A canopy's lengthwise rails plug into side sockets on its corner connectors, and this piece is that socket. It stands square to the plane of a bent steel tube, 53.975 mm outside and 170 mm in centre-line radius, at the middle of the bend. The rail is 50.8 mm outside and stops against the side of the bent tube, 27 mm from the bend's plane. Two opposite dimples, 120 mm from the rail's end and 51.665 mm across, must be gripped. The rail brings about 125 N of snow load, and with no lengthwise braces this socket also keeps the arches upright. It is used outdoors; 720,000 are needed a year.

The dimples settle the bore. Stock tube of 53.975 x 1.2 mm has a bore of 51.575 mm, which gives 0.09 mm of interference on them in bare steel. It is S235, so it welds to the bend.

The mouth is 160 mm from the bend's plane, so the rail enters 133 mm and its dimples sit 13 mm inside. That depth is the brace: 0.775 mm of play over 133 mm lets a bare rail tilt only 0.33 degrees.

The other end is a saddle. One straight cut would leave the bend's line by 27² / (2 × 170) = 2.1 mm at the stub's sides. Two 54 mm round cuts, turned 4 degrees each way, follow it within 0.7 mm, which suits a weld on a thin wall. Both tubes have the same diameter, so full ears would run out to feather edges. The tube is therefore sawn to start 9 mm from the plane, which leaves them blunt.

CAD program (CadQuery, mm):

```python
"""Stub. y points to the inside of the elbow's bend."""

from math import radians, tan
import cadquery as cq

SOCKET_D = 53.975
SOCKET_WALL = 1.2
BEND_R = 170
STUB_L = 160  # from the elbow's middle plane
NOTCH_D, NOTCH_Z, NOTCH_TURN, EAR = 54, 0.3, 4, 9  # two round cuts that follow the bend, and the blunt ears
SOCKET_R = SOCKET_D / 2
NOTCH_L = SOCKET_R + (BEND_R + SOCKET_R) * tan(radians(NOTCH_TURN))  # a cut ends in the stub's middle plane


def notch(way):
    """One cut of a stub's saddle: it runs along the elbow's centre line, inward from outside the stub."""
    return (
        cq.Workplane("YZ", origin=(way * SOCKET_R, 0, NOTCH_Z))
        .circle(NOTCH_D / 2)
        .extrude(-way * NOTCH_L)
        .rotate((0, BEND_R, 0), (0, BEND_R, 1), way * NOTCH_TURN)
    )


stub = (
    cq.Workplane("XY", origin=(0, 0, EAR))
    .circle(SOCKET_R)
    .circle(SOCKET_R - SOCKET_WALL)
    .extrude(STUB_L - EAR)
    .cut(notch(-1))
    .cut(notch(1))
)

result = stub
```
